- The flat end of a cable lug. It passes current from an aluminium barrel into a bushing's contact face.
- Datum: centre of the clamping hole. The M16 screw lies along x and the cable along minus z.
- Contact face at x = -8: a ring 29 mm outside and 17 inside. A 30 mm washer bears at x = +8.
- Aluminium barrel: solid and 34 mm across when it is friction welded on at z = -42.
- The end round the screw sits in a round chamber 38 mm across, centred on x.
- Clamp force 15.6 kN.
- 630 A continuous and 23 kA for 2 s, below 90 °C in service.
- Sealed in rubber; 30,000 a year.

Current and clamp force meet at the hole, so that section decides the metal. With a 17 mm hole in a 16 mm thick palm, 251 mm² is left. In copper that carries 630 A at 2.5 A/mm². A 2 s fault gives 23,000 × √2/251 = 130 A√s/mm², just under the 143 or so that takes copper from 90 to 250 °C.

The piece is forged as a 34 mm round stub with a spherical nose and two flats. The nose clears the 38 mm chamber by 2 mm all round. The flats run 24 mm below the hole's centre, then slope out at 45 degrees to the full round, which matches the barrel at the weld.

Both flats are forged with 1 mm of stock and milled, because the contact must be flat: 15.6 kN on its 433 mm² ring gives 36 MPa. The hole is drilled afterwards.

The part in FreeCAD (millimetres):

```python
"""Lug palm."""

import math

import FreeCAD as App
import Part
from FreeCAD import Vector

LUG_D, PALM_T, PALM_HOLE, PALM_FLAT, PALM_L, PALM_STOCK = 34, 16, 17, 24, 42, 1


def palm_forging(length=PALM_L):
    """A round-nosed stub with two flats, which run out at 45 degrees."""
    r, flat = LUG_D / 2, PALM_T / 2 + PALM_STOCK
    stub = Part.makeCylinder(r, length, Vector(0, 0, -length))
    nose = Part.makeSphere(r, Vector(0, 0, 0), Vector(0, 0, 1), 0, 90, 360)
    forging = stub.fuse(nose).removeSplitter()

    # the corner where the flat runs out has a radius of 4
    fillet = 4
    setback = fillet * math.tan(math.radians(22.5))
    centre = Vector(flat + fillet, -r, -PALM_FLAT + setback)
    start, middle, end = [
        centre + Vector(math.cos(math.radians(a)), 0, math.sin(math.radians(a))) * fillet
        for a in (180, 202.5, 225)
    ]
    outline = Part.Wire([
        Part.makeLine(Vector(flat, -r, r), start),
        Part.Arc(start, middle, end).toShape(),
        Part.makeLine(end, Vector(flat + r, -r, -PALM_FLAT - r)),
        Part.makeLine(Vector(flat + r, -r, -PALM_FLAT - r), Vector(flat + r, -r, r)),
        Part.makeLine(Vector(flat + r, -r, r), Vector(flat, -r, r)),
    ])
    flats = Part.Face(outline).extrude(Vector(0, 2 * r, 0))
    return forging.cut(flats).cut(flats.mirror(Vector(0, 0, 0), Vector(1, 0, 0)))


palm = palm_forging()
for side in (1, -1):
    x = side * (PALM_T + LUG_D) / 2
    corner = Vector(x - LUG_D / 2, -LUG_D / 2, -PALM_FLAT)
    palm = palm.cut(Part.makeBox(LUG_D, LUG_D, PALM_FLAT + LUG_D, corner))
palm = palm.cut(Part.makeCylinder(PALM_HOLE / 2, LUG_D, Vector(-LUG_D / 2, 0, 0), Vector(1, 0, 0)))

result = palm.removeSplitter()
Part.show(result)
```
